A pair of equal spur gears carries a palletizing robot's flange drive between two parallel shafts 130 mm apart in the wrist, with up to 43 N m at 1,680 rpm ahead of a 56:1 reducer. Each sits on a 20 mm shaft end with a 6 × 6 mm key and retaining compound, against a ball bearing's inner ring; from that ring outward, a retainer plate with a 36 mm hole and its screw heads fill the first 9.8 mm, and the shaft ends at 30 mm. The gears run in grease and must come off for service, the shop has no gear grinder, and 240 are needed a year.

Equal gears at 130 mm need a 130 mm pitch circle, and module 2.5 with 52 teeth gives it exactly. The tooth force is only 43 / 0.065 = 660 N, so an 18 mm face is lightly loaded.

The blank is 16MnCr5, turned, hobbed, broached for the key and case-hardened, with its bore ground afterwards. The flanks stay as hardened, because they cannot be ground here. I thin each tooth by 0.125 mm so that distortion never jams the pair. The 0.25 mm of play that results shrinks 56 times in the reducer.

A hub of 32 mm passes through the retainer's hole and stands on the bearing ring. It is 12 mm long, so the teeth start 2 mm clear of the screw heads and end flush with the shaft. Three 18 mm holes on an 80 mm circle let a puller's hooks reach behind the web, since the compound will not let go by hand.

CAD program (FreeCAD, mm):

```python
"""Wrist spur. Its holes take a puller's hooks."""

import math
import FreeCAD as App
import Part
from FreeCAD import Vector

LEAD = 0.8  # lead-in chamfer of seats and shaft ends
KEYS = {16: (5, 5, 3), 20: (6, 6, 3.5), 24: (8, 7, 4), 25: (8, 7, 4), 38: (10, 8, 5), 46: (8, 7, 4), 52: (8, 7, 4)}  # DIN 6885: wide, high, deep in the shaft
Z = Vector(0, 0, 1)


def polar(radius, angle):
    return radius * math.cos(math.radians(angle)), radius * math.sin(math.radians(angle))


def circle(count, diameter, start=0):
    return [polar(diameter / 2, start + 360 * k / count) for k in range(count)]


SHAFT_KEYS = {"outer rear": (52, 37, 62), "outer front": (46, -72, -50), "inner rear": (25, 1, 17), "inner front": (16, -39, -21), "cross bevel": (16, 21, 39), "cross spur": (20, 146, 166),
              "pitch input": (25, -71, -43)}  # shaft, from, to
SPUR_MODULE = 2.5
SPUR_TEETH = 52
SPUR_Y = (152, 170)
SPUR_HUB = 32
CASE_FLOOR = 140
PULLER_HOLES = circle(3, 80)
PULLER_D = 18


def revolved(profile):
    """A round body from corners (radius, z)."""
    points = [Vector(r, 0, z) for r, z in profile]
    section = Part.Face(Part.makePolygon(points + points[:1]))
    return section.revolve(Vector(0, 0, 0), Z, 360)


def keyway(d, z0, z1):
    """The slot in a hub."""
    wide, high, deep = KEYS[d]
    return Part.makeBox(d / 2 - deep + high + 0.3, wide, z1 - z0, Vector(0, -wide / 2, z0))


def involute(module, teeth, z):
    """A spur gear's outline, 20 degrees, a tooth on +x, each tooth thinned by a twentieth of the module."""
    # The flanks stay as hobbed and hardened, since the shop has no gear grinder
    pitch, angle = module * teeth / 2, math.radians(20)
    base, root, tip = pitch * math.cos(angle), pitch - 1.25 * module, pitch + module

    def roll(r):
        a = math.acos(min(base / r, 1))
        return math.tan(a) - a

    def half(r):
        return math.degrees((math.pi / 2 - 0.05) / teeth + roll(pitch) - roll(r))

    def spline(points):
        curve = Part.BSplineCurve()
        curve.interpolate(points)
        return curve.toShape()

    low = max(base, root + 0.45 * module)
    flank = [(low + (tip - low) * (k / 5) ** 1.5) for k in range(6)]
    fillet_ = [(root + up * module, half(low) + math.degrees(out * module / root)) for up, out in ((0, 0.33), (0.07, 0.18), (0.2, 0.08))]
    foot, side_ = fillet_[0][1], fillet_ + [(r, half(r)) for r in flank]
    edges = []
    for k in range(teeth):
        def point(r, a):
            return Vector(*polar(r, 360 * k / teeth + a), z)

        edges += [spline([point(r, -a) for r, a in side_]),
                  Part.Arc(point(tip, -half(tip)), point(tip, 0), point(tip, half(tip))).toShape(),
                  spline([point(r, a) for r, a in side_[::-1]]),
                  Part.Arc(point(root, foot), point(root, 180 / teeth), point(root, 360 / teeth - foot)).toShape()]
    return Part.Face(Part.Wire(edges))


def spur_gear(module, teeth, face, bore, hub):
    """Teeth from z = 0 up; the hub (diameter, length) lies below."""
    gear = involute(module, teeth, 0).extrude(Z * face)
    low = -hub[1]
    boss = revolved([(0, 0), (hub[0] / 2, 0), (hub[0] / 2, low + LEAD), (hub[0] / 2 - LEAD, low), (0, low)])
    gear = gear.fuse(boss).removeSplitter()
    gear = gear.cut(revolved([(0, low), (bore / 2 + LEAD, low), (bore / 2, low + LEAD), (bore / 2, face - LEAD), (bore / 2 + LEAD, face), (0, face)]))
    return gear.cut(keyway(bore, low, face))


face = SPUR_Y[1] - SPUR_Y[0]
part = spur_gear(SPUR_MODULE, SPUR_TEETH, face, SHAFT_KEYS["cross spur"][0], (SPUR_HUB, SPUR_Y[0] - CASE_FLOOR))
for x, y in PULLER_HOLES:
    part = part.cut(Part.makeCylinder(PULLER_D / 2, face, Vector(x, y, 0)))

result = part
Part.show(result)
```
